Grip on wet grass, up a 30% slope, is this piece's whole purpose. It wraps the drive wheel of a robotic lawn mower, and the motor can put 4 N m through it.

The wheel's rim is glass-filled polypropylene, 33.7 mm wide from the inner face, with a radius of 83.7 mm at the edges and 84 mm at its crown, 18 mm from that face. On the crown are nine beads, 1.2 mm high, 2.4 mm wide and 20° long. On the outer side a wheel cover of 81 mm radius sits flush with the tyre's edge; its rim must be protected from knocks without being touched.

The outside diameter must be 190 mm, as it sets the ride height. Keep the width within 40 mm. Expect sun, sap, gravel paths and 40,000 pieces a year.

I mould TPE straight onto the rim. It bonds to polypropylene, and it flows round the nine beads, so torque doesn't rest on the bond alone: 4 N m is only 48 N at the rim, about 5 N a bead.

The tread is a 4 mm band with studs 7 mm high, which bite through wet grass where a smooth tyre would slide. There are two rows of 18, staggered, so a stud meets the ground every 10°. The mould parts between the rows, and each stud narrows slightly toward its side so that it comes out.

If one stud takes the whole drive force, 4 N m over 95 mm, that is 42 N. At its root, 8.4 mm thick and 18 mm long, it bends with 1.4 MPa. The tip is narrowed to 4.4 mm to dig in. On the outer side a lip comes in to 81.4 mm radius, which shields the cover's edge and leaves it 0.4 mm.

The part in FreeCAD (millimetres):

```python
"""Tyre. Moulded over the wheel's rim; the mould parts between the two staggered rows of studs."""

import FreeCAD as App
import Part
from FreeCAD import Vector

WHEEL_R = 95  # over the studs; also the height of the axle
WHEEL_W = 36
TREAD_R, STUDS, STUD_ROOT, STUD_TIP = 88, 18, 9, 4.4
RIM_R = 84
RIM_KEYS = 9
CAP_R = 81
CAP_T = 2.2
CAP_GAP = 0.4

ORIGIN, AXIS = Vector(0, 0, 0), Vector(0, 0, 1)


def polygon(points):
    """The closed wire through the points."""
    points = [Vector(*p) for p in points]
    return Part.makePolygon(points + points[:1])


def profile_face(profile):
    """The face in the xz plane with corners (r, z)."""
    return Part.Face(polygon([(r, 0, z) for r, z in profile]))


def turned(profile):
    """The solid that a profile sweeps about z."""
    return profile_face(profile).revolve(ORIGIN, AXIS, 360)


def sector(profile, middle, arc):
    """A part of such a solid, centred on the angle middle."""
    return profile_face(profile).revolve(ORIGIN, AXIS, arc).rotated(ORIGIN, AXIS, middle - arc / 2)


def rim_keys():
    """Beads on the rim that key the tyre."""
    mid = WHEEL_W / 2
    return [sector([(RIM_R - 1, mid - 1.2), (RIM_R + 1.2, mid - 1.2), (RIM_R + 1.2, mid + 1.2), (RIM_R - 1, mid + 1.2)], 360 * k / RIM_KEYS, 180 / RIM_KEYS) for k in range(RIM_KEYS)]


w, mid, r, seat = WHEEL_W, WHEEL_W / 2, TREAD_R, WHEEL_W - CAP_T - 0.1
upper = [(RIM_R, mid), (r, mid), (r - 0.3, w), (CAP_R + CAP_GAP, w), (CAP_R + CAP_GAP, seat), (RIM_R - 0.3, seat)]
lower = [(RIM_R - 0.3, 0), (r - 0.3, 0), (r, mid), (RIM_R, mid)]

parts = []
for half, end, first in ((upper, w, 180 / STUDS), (lower, 0, 0)):
    # the seam of each half lies under a stud, clear of the ends of the rim keys
    parts.append(turned(half).rotated(ORIGIN, AXIS, first + 1))
    sections = [polygon([(r - 1, -STUD_ROOT / 2 + d, z), (WHEEL_R - 0.8 - d, -STUD_TIP / 2 + d, z), (WHEEL_R - d, -STUD_TIP / 2 + 1 + d, z), (WHEEL_R - d, STUD_TIP / 2 - 1 - d, z),
                         (WHEEL_R - 0.8 - d, STUD_TIP / 2 - d, z), (r - 1, STUD_ROOT / 2 - d, z)]) for z, d in ((mid, 0), (end, 0.2))]
    stud = Part.makeLoft(sections, True, True)
    parts += [stud.rotated(ORIGIN, AXIS, first + 360 * k / STUDS) for k in range(STUDS)]

tyre = parts[0].multiFuse(parts[1:]).removeSplitter()
tyre = tyre.cut(rim_keys()).removeSplitter()

result = tyre
Part.show(result)
```
